A robot's turret must be stopped just past half a turn each way. This part hangs under the turret and runs into a steel dog on the fixed base.

Datum: the turret's flat underside, at a point 268 mm from the turning axis.
- Four M16 threads, 27 mm deep: 6 mm toward the axis and 42 mm away from it, each ±60 mm across.
- The dog is 15 mm thick and lies 64 to 79 mm below the datum. It must be struck at the 268 mm radius.
- A flange leaves 23 mm toward the axis, down to 47 mm below the datum. The base's rough cast face is 82 mm below and must not be touched.
- The drive stalls against the dog with 59 kN, horizontally, from either side. After a harder crash the part may be renewed.
- Oil mist. 300 a year.

The load is a side force on a short cantilever, so I make peg and foot from one block of 42CrMo4, with no joint at the root. It is milled, drilled, then hardened and tempered to 36 HRC.

The peg is 34 mm thick and ends 78 mm below the seat, 4 mm clear of the base's cast face. It overlaps the dog by 14 mm. The force acts 41 mm from the end of the 4 mm root fillet, so the stress there is 59,000 x 41 / (π x 34³/32) = 627 MPa. Steel at this hardness yields near 1,000 MPa.

The foot is 26 mm thick and 156 mm wide, so the screws stand far apart against tipping. It reaches only 22 mm toward the axis, because of the flange, and 58 mm the other way. The four 17.5 mm holes leave the M16 screws room to line up.

CAD program (build123d, mm):

```python
"""J1 stopper. Its peg stalls the motor (59 kN). A crash bends it at 140 kN, with the screws at half their proof load, and it is then renewed.
It is drawn upside down: the origin is the datum point on the seat, +Z runs down from the turret along the peg, and +X points to the turning axis"""

import math
from collections import namedtuple
from build123d import *

WAYS = {"+X": ((1, 0, 0), (0, 1, 0)), "-X": ((-1, 0, 0), (0, -1, 0)), "+Y": ((0, 1, 0), (-1, 0, 0)),
        "-Y": ((0, -1, 0), (1, 0, 0)), "+Z": ((0, 0, 1), (1, 0, 0)), "-Z": ((0, 0, -1), (1, 0, 0))}
MIDDLE = ((0, 0),)
Holes = namedtuple("Holes", "plane points d depth kind pitch", defaults=("drill", 0))  # drilled, reamed or tapped
Seat = namedtuple("Seat", "plane d depth inner points", defaults=(0, 0, MIDDLE))  # a spot face, a bore, or the room round a spigot
Flat = namedtuple("Flat", "plane u0 u1 v0 v1 r", defaults=(31.5,))  # a milled pad
Slot = namedtuple("Slot", "plane point d depth")  # for a dowel: it points at the pilot, so that the pilot centres and the dowel only clocks
PITCH = {3: 0.5, 4: 0.7, 5: 0.8, 6: 1, 8: 1.25, 10: 1.5, 12: 1.75, 16: 2, 20: 2.5}
CLEAR = {3: 3.4, 4: 4.5, 5: 5.5, 6: 6.6, 8: 9, 10: 11, 12: 13.5, 16: 17.5, 20: 24}


def facing(way, x=0, y=0, z=0):
    """The plane through a point that looks one way; on upright planes v is up."""
    return Plane((x, y, z), x_dir=WAYS[way][1], z_dir=WAYS[way][0])


def polar(r, angle):
    return r * math.cos(math.radians(angle)), r * math.sin(math.radians(angle))


def both(*points):
    """Points, and their images across the u axis."""
    return tuple((u, side * v) for u, v in points for side in (1, -1))


def tapped(plane, points, d, depth, pitch=0):
    return Holes(plane, points, d, depth, "tap", pitch or PITCH[d])


STOCK = 3
LEAD = 0.5
OVER = 12
SLOT_PLAY, SLOT_RUN = 0.04, 1  # a dowel's play across its slot, and its room to each end
SNOUT_H = 185
STOPPER_R, STOPPER_D, STOPPER_ROOT, STOPPER_SEAT, STOPPER_FOOT, STOPPER_T = 268, 34, 4, 267, (-58, 22, -78, 78), 26
DOG_Z = SNOUT_H + STOCK
STOPPER_TAPS = tapped(facing("-Z", -STOPPER_R, 0, STOPPER_SEAT), both((6, 60), (-42, 60)), 16, 27)


def outline(plane, corners):
    """A closed figure through corners (u, v) or (u, v, radius)."""
    points, runs = [Vector(c[0], c[1]) for c in corners], []
    for k, corner in enumerate(corners):
        p = points[k]
        if len(corner) < 3:
            runs.append((p,))
            continue
        a, b = (points[k - 1] - p).normalized(), (points[(k + 1) % len(points)] - p).normalized()
        half = math.acos(a.dot(b)) / 2
        back = corner[2] / math.tan(half)
        runs.append((p + a * back, p + (a + b).normalized() * (corner[2] / math.sin(half) - corner[2]), p + b * back))
    return figure(plane, runs)


def figure(plane, runs):
    """Points and three-point arcs, joined by lines to a face that looks the way of its plane."""
    runs = [[plane.from_local_coords(Vector(p)) for p in run] for run in runs]
    edges = []
    for run, after in zip(runs, runs[1:] + runs[:1]):
        if len(run) == 3:
            edges.append(Edge.make_three_point_arc(*run))
        if (after[0] - run[-1]).length > 1e-6:
            edges.append(Edge.make_line(run[-1], after[0]))
    face = Face(Wire(edges))
    return face if face.normal_at().dot(plane.z_dir) > 0 else figure(plane, [[plane.to_local_coords(p) for p in run[::-1]] for run in runs[::-1]])


def belt(plane, circles):
    """The figure that a belt makes anticlockwise round circles (u, v, radius); a negative radius is a hollow."""
    angles = [math.degrees(math.atan2(b[1] - a[1], b[0] - a[0]) - math.acos((a[2] - b[2]) / math.dist(a[:2], b[:2]))) for a, b in zip(circles, circles[1:] + circles[:1])]
    runs = []
    for k, (u, v, r) in enumerate(circles):
        turn = (angles[k] - angles[k - 1]) % 360 - 360 * (r < 0)
        runs.append([Vector(u, v) + Vector(polar(r, angles[k - 1] + turn * part)) for part in (0, 0.5, 1)])
    return figure(plane, runs)


def pad(plane, u0, u1, v0, v1, r=0):
    return outline(plane, [(u, v, r) if r else (u, v) for u, v in ((u0, v0), (u1, v0), (u1, v1), (u0, v1))])


def core_depth(holes):
    """How deep the drill goes at its full diameter."""
    return holes.depth + 2 * holes.pitch


def core_d(holes):
    return {"tap": round(holes.d - holes.pitch, 1), "ream": holes.d - 0.3}.get(holes.kind, holes.d)


def slot_plane(slot):
    """The mouth of a dowel's slot, with u along it."""
    return Plane(slot.plane.location * Pos(*slot.point) * Rot(0, 0, math.degrees(math.atan2(slot.point[1], slot.point[0]))))


def cutters(cut):
    """The solids that a machined feature takes away."""
    if isinstance(cut, Slot):
        half = (cut.d + SLOT_PLAY) / 2
        steps = ((-cut.depth, half), (-LEAD, half), (LEAD, half + 2 * LEAD))
        return [Solid.make_loft([belt(slot_plane(cut).offset(z), ((-SLOT_RUN, 0, r), (SLOT_RUN, 0, r))).outer_wire() for z, r in steps], ruled=True)]
    if isinstance(cut, Flat):
        return [Solid.extrude(pad(*cut), cut.plane.z_dir * OVER)]
    r = cut.d / 2
    if isinstance(cut, Holes):
        core, deep = core_d(cut) / 2, core_depth(cut)
        point = 0 if cut.kind == "sink" or core > 12.5 else core * math.tan(math.radians(31 if cut.kind == "cone" else 20))
        corners = [(0, 1), (r, 1), (r, -cut.depth), *([(core, -cut.depth), (core, -deep)] if core < r else []), (0, -deep - point)]
    elif cut.inner and cut.depth:
        corners = [(cut.inner / 2 - LEAD, 0), (cut.inner / 2 - LEAD, 1), (r, 1), (r, -cut.depth), (cut.inner / 2, -cut.depth), (cut.inner / 2, -LEAD)]
    elif cut.depth:
        corners = [(0, 1), (r + LEAD, 1), (r + LEAD, 0), (r, -LEAD), (r, -cut.depth), (0, -cut.depth)]
    else:
        corners = [(cut.inner / 2, OVER), (r, OVER), (r, 0), (cut.inner / 2, 0)]
    solid = Solid.revolve(outline(Plane.XZ, corners), 360, Axis.Z)
    return [solid.moved(place) for place in spots(cut)]


def machine(*cuts):
    """Cuts seats, pads and holes out of the part that is being built."""
    for drilled in (False, True):
        if solids := [solid for cut in cuts if isinstance(cut, Holes) == drilled for solid in cutters(cut)]:
            add(solids, mode=Mode.SUBTRACT)


def spots(feature, lift=0):
    """The place of each hole of a pattern, lifted by what lies under the screw's head."""
    return spread(feature.plane, feature.points, lift)


def spread(plane, points, lift=0):
    return [plane.location * Pos(u, v, lift) for u, v in points]


STOPPER_H = STOPPER_SEAT - DOG_Z - 1
STOPPER_PEG = Seat(facing("+Z", z=STOPPER_H), 206, STOPPER_H - STOPPER_T, STOPPER_D)
STOPPER_HOLES = Holes(facing("+Z", z=STOPPER_T), STOPPER_TAPS.points, CLEAR[16], STOPPER_T + 1)


def stopper_outline():
    return pad(Plane.XY, *STOPPER_FOOT, 6)


with BuildPart() as stopper:
    extrude(stopper_outline(), STOPPER_H)
    machine(STOPPER_PEG)
    fillet(stopper.faces().filter_by(Plane.XY).sort_by(Axis.Z)[1].inner_wires()[0].edges(), STOPPER_ROOT)
    machine(STOPPER_HOLES)

result = stopper.part
```
